Vacuum draws milk from a goat's or sheep's teat inside this cup, and a hose takes the milk away. A soft mouthpiece is stretched over the open end: from the cup's edge it has a groove 21 mm across and 2 mm wide, then a neck of 18.5 mm for a further 2 mm, and its throat narrows to 16 mm over the edge. Teats are 16 to 20 mm thick and reach up to 59 mm past the edge. At the far end goes silicone hose of 5 mm bore and 8 mm outside, without a clip. The cup must keep its shape at 85 kPa of vacuum, be light in the hand, and be washed after each milking. Make 30,000 a year.

The cup is a long thin tube that milk touches, so it is polypropylene, injection moulded between two halves on one long core.

The bore runs from 17.3 mm at the mouth to 13.9 mm at the floor, 96 mm deep. That is 1 degree of taper, which frees the core, and it leaves about 37 mm beyond the longest teat for milk to run off. Teats thicker than the bore must squeeze in, which is to be tested.

A 1.1 mm wall keeps it light. As a long tube it buckles near 2 × 1,200 × (1.1/18.4)³ = 0.5 MPa, about six times the worst vacuum.

A bead, 22 mm across and 2 mm long, fills the mouthpiece's groove and stretches it by about 5%; the 19.5 mm tube behind does the same to the neck. The closed end carries a 12 mm barb with 6.4 mm crests for the 5 mm hose, round a passage of about 3.5 mm.

The model, in FreeCAD:

```python
"""Teat cup. Heights run towards the hose from the mouthpiece's outer face, so the cup's edge is at 11.5 mm."""

import math

import FreeCAD as App
import Part
from FreeCAD import Vector

STEM_D = 7.4
TUBE_ID = 5
BARB_L, BARB_ROOT_D, BARB_CREST_D, BARB_TEETH, BARB_STEP, PASSAGE_D = 12, 5.4, 6.4, 2, 3.5, 3.4
CUP_MOUTH_D, CUP_END_D, CUP_END = 19.5, 16.1, 109.5
CUP_WALL, CUP_FLOOR = 1.1, 2.2
CUP_START = 11.5
CUP_BEAD_D = 22
CUP_BEAD_L = 2


def section(*corners):
    """Half of a round piece's section, from corners (r, z) or (r, z, radius)."""
    points = [Vector(c[0], 0, c[1]) for c in corners]
    bends = []
    for i, (corner, point) in enumerate(zip(corners, points)):
        if len(corner) == 2:
            bends.append((point,))
            continue
        radius = corner[2]
        back = (points[i - 1] - point).normalize()
        ahead = (points[(i + 1) % len(points)] - point).normalize()
        half = back.getAngle(ahead) / 2
        start = point + back * (radius / math.tan(half))
        middle = point + (back + ahead).normalize() * (radius / math.sin(half) - radius)
        stop = point + ahead * (radius / math.tan(half))
        bends.append((start, middle, stop))
    edges = []
    for i, bend in enumerate(bends):
        edges.append(Part.LineSegment(bends[i - 1][-1], bend[0]).toShape())
        if len(bend) > 1:
            edges.append(Part.Arc(*bend).toShape())
    return Part.Face(Part.Wire(edges))


def barb(z):
    """Corners of a barb for 5 mm hose, from its shoulder at z to its tip's bore."""
    teeth = [(d / 2, z + BARB_L - k * BARB_STEP) for k in range(BARB_TEETH, 0, -1) for d in (BARB_ROOT_D, BARB_CREST_D)]
    return [(STEM_D / 2, z), (BARB_CREST_D / 2, z, 0.4), *teeth, (TUBE_ID / 2, z + BARB_L), (PASSAGE_D / 2, z + BARB_L)]


mouth, end, bead = CUP_MOUTH_D / 2, CUP_END_D / 2, CUP_START + CUP_BEAD_L
cup = section((mouth - CUP_WALL, CUP_START, 0.4), (CUP_BEAD_D / 2, CUP_START, 0.8), (CUP_BEAD_D / 2, bead), (mouth, bead), (end, CUP_END - 0.3, 2.5),
              *barb(CUP_END), (PASSAGE_D / 2 + 0.1, CUP_END - CUP_FLOOR), (end - CUP_WALL, CUP_END - CUP_FLOOR - 0.4, 1.2))

result = cup.revolve(Vector(0, 0, 0), Vector(0, 0, 1), 360)
Part.show(result)
```
